As a robot's turntable passes through one sector, it must press a fixed switch. This part does the pressing. Angles count from the sector's middle, and radii from the turning axis.

- It hangs under a ring on the turntable. The ring's flat lower face runs from radius 402 to 418 mm, with M6 threads at radius 409 mm, at −27, 0 and +27 degrees.
- The switch's plunger points inward, and its axis lies 3 mm below that face. Its rounded tip is 8 mm across and rests at radius 419 mm. The switch's fixed bracket stands behind the tip; its flat face comes as near as radius 423 mm, and the part must pass it without touching.
- Keep it pressed by 2 to 4 mm over the full 60 degrees. Its travel ends at 5 mm.
- The turntable runs at 86 deg/s both ways, so the slopes at the ends should not exceed 20 degrees.
- Dust and spray. 1,500 a year.

All the function lies in the outer edge, so a flat laser-cut sector is enough. The crest has a radius of 421.5 mm and presses the plunger 421.5 − 419 = 2.5 mm, half its travel. It passes the switch's bracket with 423 − 421.5 = 1.5 mm to spare.

The crest spans the full 60 degrees. Beyond it, each end falls to radius 416 mm over 3 degrees, or about 22 mm of arc. That is a slope of 14 degrees, and it starts 3 mm inside the resting tip, so the plunger never meets a step.

The plate is 6.35 mm thick. The plunger's axis runs 3 mm down, close to the middle of the edge. Three 6.6 mm holes match the ring's threads and leave 9 mm of metal to the crest. The part is mild steel, zinc-plated against spray.

CAD program (build123d, mm):

```python
"""Trip cam."""

import math
from dataclasses import dataclass
from functools import cache
from build123d import *

STRAP = 6.35
PITCH = {3: 0.5, 4: 0.7, 5: 0.8, 6: 1, 8: 1.25, 10: 1.5, 12: 1.75, 16: 2, 20: 2.5, 24: 3}
CLEAR = {3: 3.4, 4: 4.5, 5: 5.5, 6: 6.6, 8: 9, 10: 11, 12: 13.5, 16: 17.5, 20: 22, 24: 25}
Z = Vector(0, 0, 1)
SUB = Mode.SUBTRACT


def polar(radius, angle, about=(0, 0)):
    return about[0] + radius * math.cos(math.radians(angle)), about[1] + radius * math.sin(math.radians(angle))


def bolt_circle(at, diameter, angles):
    return [at * Pos(*polar(diameter / 2, a)) for a in angles]


def outline(corners, plane=Plane.XY):
    """A face through corners (x, y) or (x, y, radius)."""
    face = Face(Wire.make_polygon([c[:2] for c in corners]))
    for corner in (c for c in corners if len(c) > 2):
        face = face.fillet_2d(corner[2], [face.vertices().sort_by_distance(corner[:2])[0]])
    return plane * (face if face.normal_at().Z > 0 else -face)


def spun(corners, at=Location()):
    """A solid of revolution about Z through corners (radius, z) or (radius, z, fillet)."""
    return at * Solid.revolve(outline(corners, Plane.XZ), 360, Axis.Z)


@dataclass
class Holes:
    """Drilled holes. thread: the tapped length of an M d thread; fine: its pitch, if not coarse;
    sink: diameter and height of a spot face above the place."""
    name: str
    places: list
    d: float
    depth: float
    thread: float = 0
    sink: tuple = ()
    ream: bool = False
    above: float = 0
    fine: float = 0

    @property
    def drill(self):
        return round(self.d - (self.fine or PITCH[self.d]) + 0.01, 1) if self.thread else self.d

    def solids(self):
        r, core = self.d / 2, self.drill / 2
        top = self.sink[1] + 1 if self.sink else self.above + 0.5
        mouth = [(r, 0), (self.sink[0] / 2, 0), (self.sink[0] / 2, top)] if self.sink else [(r, top)]
        tapped = [(core, -self.thread), (r, -self.thread)] if self.thread else []
        hole = spun([(0, -self.depth - 0.6 * core), (core, -self.depth), *tapped, *mouth, (0, top)])
        return [at * hole for at in self.places]


def tapped(name, places, size, length, fine=0, **more):
    return Holes(name, places, size, length + 3 * (fine or PITCH[size]), length, fine=fine, **more)


def machine(features):
    for drilled in (False, True):
        if cuts := [solid for feature in features if isinstance(feature, Holes) == drilled for solid in feature.solids()]:
            add(cuts, mode=SUB)


@dataclass
class Plate:
    """A flat piece on z = 0: its outline (corners, a face or a diameter), cut holes (x, y, diameter), windows, and drilled holes."""
    thickness: float
    rim: object
    holes: tuple = ()
    windows: tuple = ()
    drilled: tuple = ()

    def blank(self):
        with BuildSketch() as flat:
            if isinstance(self.rim, list):
                add(outline(self.rim))
            elif isinstance(self.rim, Face):
                add(self.rim)
            else:
                Circle(self.rim / 2)
            for x, y, d in self.holes:
                with Locations((x, y)):
                    Circle(d / 2, mode=SUB)
            for window in self.windows:
                add(outline(window), mode=SUB)
        return flat.sketch.face()


def cut_out(plate):
    with BuildPart() as piece:
        extrude(plate.blank(), plate.thickness, dir=Z)
        machine(plate.drilled)
    return piece.part


CAM_R = 410
CAM_HALF = 8
TRIP_SPAN = 60
TRIP_RAMP = 3
TRIP_LIFT = 3.5
TRIP_SCREWS = bolt_circle(Location(), 2 * CAM_R - 2, (-27, 0, 27))


def trip_outline():
    back, crest, half, end = CAM_R - 12, CAM_R + CAM_HALF + TRIP_LIFT, TRIP_SPAN / 2, TRIP_SPAN / 2 + TRIP_RAMP
    with BuildSketch() as cam:
        with BuildLine():
            ThreePointArc([polar(back, a) for a in (-end, 0, end)])
            ThreePointArc([polar(crest, a) for a in (-half, 0, half)])
            for way in (1, -1):
                Polyline(polar(back, way * end), polar(CAM_R + CAM_HALF - 2, way * end), polar(crest, way * half))
        make_face()
    return cam.sketch.face()


TRIP_CAM = Plate(STRAP, trip_outline(), [(at.position.X, at.position.Y, CLEAR[6]) for at in TRIP_SCREWS])


@cache
def make_trip_cam():
    return cut_out(TRIP_CAM)


result = make_trip_cam()
```
